Design the part that holds one drive wheel's axle on the floor plate of a small indoor robot. Datum: the axle line, where it crosses the part's outboard face.

1. Two bearings 12 × 28 × 8 mm, centres 4 and 39 mm inboard, with a loose sleeve between their outer rings. They go in from outboard with the axle.
2. The floor plate lies 27 mm below the axle. Its M5 threads are 21 mm ahead and behind, 9 and 30 mm inboard.
3. A motor plate with a 22 mm hole lies on the outboard face and carries a 0.75 kg motor. Its M4 screws are at ±12.5 mm fore and aft, ±14 mm in height.
4. A circuit board stands on spacers 20 mm above the axle, with M3 screws 20 mm ahead and behind, 41 mm inboard.
5. Wheel load 76 N, 52 mm outboard. Belt pull 87 N, 14 mm outboard.
6. Room: 50 mm inboard. The motor, 57 mm across, is centred 62 mm behind and 33 mm above.
7. 2,000 a year.

Both bearings must share one line, so I give them one 28 mm bore, 43 mm deep, machined from the outboard face in a single setting. A 3 mm wall with a 23 mm hole remains at the far end as the shoulder. The motor plate's 22 mm hole is smaller than the outer ring, so the plate shuts the bearings in and the bore needs no circlip.

The wheel puts 76 × (35 + 56)/35 = 198 N on the outer bearing, and the belt adds up to 87 × (35 + 18)/35 = 132 N. Even if both push the same way, 330 N is little for aluminium. The interfaces set the size: 54 mm long, 47 mm high and 46 mm deep, milled from 6061 bar. Four M5 clearance holes run the full height, so long screws clamp the whole block to the floor plate. They leave 4 mm of wall beside the bore. The M4 threads in the face are 9 mm deep, and the M3 threads on top 8 mm.

CAD program (CadQuery, mm):

```python
"""Bearing block. The origin is the brief's datum; z points outboard along the axle and y up, so DOWN is inboard and FORTH is toward the floor."""

import cadquery as cq

AXLE_Z = 75
SIDES = (1, -1)
PAN_Z = 42
PAN_T = 6
PAN_TOP = PAN_Z + PAN_T
DRIVE_X = 108
BLOCK_HALF, BLOCK_ABOVE, BLOCK_BELOW, BLOCK_LENGTH = 27, 20, AXLE_Z - PAN_TOP, 46
AXLE_BEARING, BEARING_SPAN = (12, 28, 8), 35  # bearing 6001
BLOCK_SCREWS = [(s * 21, z) for z in (-9, -30) for s in SIDES]
PLATE_SCREWS = [(s * 12.5, t * 14) for t in SIDES for s in SIDES]
MOTOR_BOARD_Y = -3
MOTOR_BOARD_SCREWS = [(s * 67, 3 + t * 20) for t in SIDES for s in SIDES]
PITCH = {2: 0.4, 3: 0.5, 4: 0.7, 5: 0.8, 6: 1, 8: 1.25, 16: 1.5}
TAP_DRILL = {2: 1.6, 3: 2.5, 4: 3.3, 5: 4.2, 6: 5, 8: 6.8, 16: 14.5}
CLEARANCE = {2: 2.4, 3: 3.4, 4: 4.5, 5: 5.5, 6: 6.6, 8: 9}
CENTRE = [(0, 0)]


def tapped(places, m, depth):
    """A metric thread; a blind one is drilled three pitches deeper."""
    return places.cboreHole(TAP_DRILL[m], m, depth, round(depth + 3 * PITCH[m], 1))


BLOCK_SEAT, BLOCK_WAY = BEARING_SPAN + AXLE_BEARING[2], 23

block = (
    cq.Workplane("XY")
    .box(2 * BLOCK_HALF, BLOCK_BELOW + BLOCK_ABOVE, BLOCK_LENGTH, centered=False)
    .translate((-BLOCK_HALF, -BLOCK_BELOW, -BLOCK_LENGTH))
    .pushPoints(CENTRE)
    .cboreHole(BLOCK_WAY, AXLE_BEARING[1], BLOCK_SEAT)
    .faces(">Z")
    .edges("%CIRCLE")
    .chamfer(0.5)
)

# Holes from the top; this plane's local coordinates are (z, x)
top = cq.Workplane("ZX", origin=(0, BLOCK_ABOVE, 0))
block = (
    block.copyWorkplane(top)
    .pushPoints([(z, x) for x, z in BLOCK_SCREWS])
    .hole(CLEARANCE[5])
)
block = tapped(
    block.copyWorkplane(top).pushPoints(
        [(x - DRIVE_X, MOTOR_BOARD_Y + y) for x, y in MOTOR_BOARD_SCREWS[::2]]
    ),
    3,
    8,
)

# Holes from the outboard face
block = tapped(block.copyWorkplane(cq.Workplane("XY")).pushPoints(PLATE_SCREWS), 4, 9)

result = block
```
